- Joins two crossing wrist axes of a robot arm. Datum: their crossing point; y along the hand's axis, x along the forearm's; mm.
- Joint module on y: 52 mm flange seated at y = 20.5, 42 mm body reaching 49.5 behind the seat, four M2.5 on a 47 mm circle, one 2.5 mm dowel on that circle. In the other wrist the module is turned by 180 degrees.
- At the idle end: a bearing of 32 mm outside diameter, y = -34.5 to -30.5.
- The hand's fork has its ears' raw inner faces at y = ±35.7, with a 40 mm seat at y = 35 for the module's output, and swings ±60 degrees.
- The forearm's prongs have inner faces at x = ±36; travel ±90 degrees. A trunnion on each side seats at x = ±34: 12 mm pilot, four M3 on an 18 mm circle. One is a belt pulley, with a 3 mm dowel at radius 9; it changes sides between left and right wrist.
- Wires enter along x through an 8.5 mm bore.
- Loads: 11 N m about either axis; 500 N belt pull at x = 46, with bearings at x = ±39.
- 100 a year, indoors.

A barrel crossed by two bosses, hollow inside, suits investment casting in A356. Only the seats, boss faces and holes are machined.

The barrel is 59 mm across and 68.7 mm long, which leaves 1.5 and 1.2 mm to the ears' raw faces. Round the 42 mm module its room is 50.2 mm wide, so the wall is 4.4 mm. Ribs 8 mm wide stand in that room for the M2.5 threads and the dowels, and the wires pass between them. A 1 mm lip stops the idler bearing.

The bosses are 30 mm across and end 2 mm short of the prongs. Their 12 mm pilots open into the barrel and let the wires in. The pulley's dowel could take the full torque alone: 11 / 0.009 = 1.2 kN on 7.1 mm², or 173 MPa in hardened steel.

Both bosses are drilled alike and the barrel has a dowel hole for either direction of the module, so one casting serves both wrists.

The model, in OpenSCAD:

```openscad
// Wrist cross.

$fn = 128;
eps = 0.5;

PIN_PLAY = 0.03;
PRESS = 0.02;
LEAD_IN = 0.4;
DOWEL = 3;
CASE_DOWEL = [2.5, 8];
CASE_DOWEL_ANGLE = 125;

// The module that the barrel carries
FLANGE_D = 52;
BODY_D = 42;
SCREW = 2.5;         // mounting thread
SCREW_DRILL = 2.05;
SCREW_PITCH = 0.45;
SCREWS = 4;
SCREW_LENGTH = 16;
PLATE = 4;           // thickness of the motor housing's flange
RING = 6.5;          // and of the crossed roller bearing's outer ring
FACE = 14.5;         // face of the output flange
REAR = -49.5;
MOUNT_CIRCLE = (FLANGE_D + BODY_D) / 2;
EAR_GAP = (FACE - REAR + 6) / 2;  // from the middle of a fork to the module's seat on its ear

BARREL_TURN = [0, 180];
BARREL_D = 59;
RIB_W = 8;
RIB_R = 2;
IDLER_OD = 32;
IDLER_SEAT = IDLER_OD - PRESS;
CROSS_FACE = 34;
CROSS_BOSS = 30;
CROSS_PILOT = 12;
CROSS_CIRCLE = 18;
CROSS_SCREW = 3;
CROSS_DRILL = 2.5;
CROSS_THREAD = 10.6;

front = EAR_GAP - 0.8;
back = 0.5 - EAR_GAP;
floor_z = REAR - 0.5;
room_d = FLANGE_D - 1.8;


// Evenly spaced places that straddle the x axis.
module bolt_circle(d, count) {
    for (k = [0 : count - 1])
        rotate((k + 0.5) * 360 / count) translate([d / 2, 0, 0]) children();
}

// The chamfer at the mouth of a bore, which opens towards +z.
module lead_in(d) {
    translate([0, 0, -LEAD_IN])
        cylinder(h = LEAD_IN + 0.2, r1 = d / 2, r2 = d / 2 + LEAD_IN + 0.2);
}

// A hole down from z = 0, with the point that its drill leaves.
module drilled(d, depth) {
    rotate_extrude()
        polygon([[0, eps], [0, -depth - 0.3 * d], [d / 2, -depth], [d / 2, eps]]);
}

module tapped(d, drill_d, thread, depth) {
    drilled(drill_d, depth);
    translate([0, 0, -thread]) cylinder(h = thread + eps, d = d);
}

// Coordinates of the module on the hand's axis: its z along the part's y, its x along the part's z.
module across(y = 0) {
    translate([0, y, 0]) rotate([0, -90, -90]) children();
}

module barrel_seat() {
    across(EAR_GAP - FACE) children();
}

// On a boss of the wrist cross, z outward.
module trunnion_faces() {
    for (side = [0, 1])
        mirror([side, 0, 0])
            translate([CROSS_FACE, 0, 0]) rotate([0, 90, 0]) rotate(180) children();
}

module rib() {
    reach = room_d / 2 - BODY_D / 2 + 4;
    translate([BODY_D / 2 + 0.4, 0]) hull() {
        for (s = [-1, 1])
            translate([RIB_R, s * (RIB_W / 2 - RIB_R)]) circle(r = RIB_R);
        translate([RIB_R, -RIB_W / 2]) square([reach - RIB_R, RIB_W]);
    }
}

// The room round a module: ribs stand in it for the mounting screws and the dowel, and the cables lie between them.
module ribbed_room() {
    difference() {
        circle(d = room_d);
        for (k = [0 : SCREWS - 1])
            rotate((k + 0.5) * 360 / SCREWS) rib();
        for (turn = BARREL_TURN)
            rotate(CASE_DOWEL_ANGLE + turn) rib();
    }
}

// What the barrel holds: the flange's pilot and the ribbed room; the idler bearing's lip and seat.
module barrel_rooms() {
    cylinder(h = FACE + 5, d = FLANGE_D);
    translate([0, 0, floor_z]) linear_extrude(1 - floor_z) ribbed_room();
    translate([0, 0, floor_z - 6]) {
        cylinder(h = 7, d = IDLER_OD - 3);
        cylinder(h = 5, d = IDLER_SEAT);
    }
}

module barrel() {
    rotate_extrude() hull() {
        translate([0, back]) square([1, front - back]);
        translate([BARREL_D / 2 - 4.5, back + 4.5]) circle(r = 4.5);
        translate([BARREL_D / 2 - 1.5, front - 1.5]) circle(r = 1.5);
    }
}

// Threads for the module, and a dowel's hole for each way that it is turned.
module seat_holes() {
    thread = SCREW_LENGTH - PLATE - RING + 1.2;
    bolt_circle(MOUNT_CIRCLE, SCREWS)
        tapped(SCREW, SCREW_DRILL, thread, thread + 3 * SCREW_PITCH);
    for (turn = BARREL_TURN)
        rotate(CASE_DOWEL_ANGLE + turn) translate([MOUNT_CIRCLE / 2, 0, 0])
            drilled(CASE_DOWEL[0] + PIN_PLAY, CASE_DOWEL[1] - PLATE + 1);
}

module barrel_lead_ins() {
    translate([0, 0, front]) lead_in(FLANGE_D);
    translate([0, 0, back]) mirror([0, 0, 1]) lead_in(IDLER_SEAT);
}

module boss_holes() {
    translate([0, 0, 22 - CROSS_FACE]) cylinder(h = 18, d = CROSS_PILOT);
    lead_in(CROSS_PILOT);
    bolt_circle(CROSS_CIRCLE, 4)
        tapped(CROSS_SCREW, CROSS_DRILL, CROSS_THREAD, CROSS_THREAD);
    // keys the wrist pulley
    translate([CROSS_CIRCLE / 2, 0, 0]) drilled(DOWEL - PRESS, 6.6);
}

module wrist_cross() {
    difference() {
        union() {
            across() barrel();
            rotate([0, 90, 0]) cylinder(h = 2 * CROSS_FACE, d = CROSS_BOSS, center = true);
        }
        barrel_seat() {
            barrel_rooms();
            seat_holes();
        }
        across() barrel_lead_ins();
        trunnion_faces() boss_holes();
    }
}

wrist_cross();
```
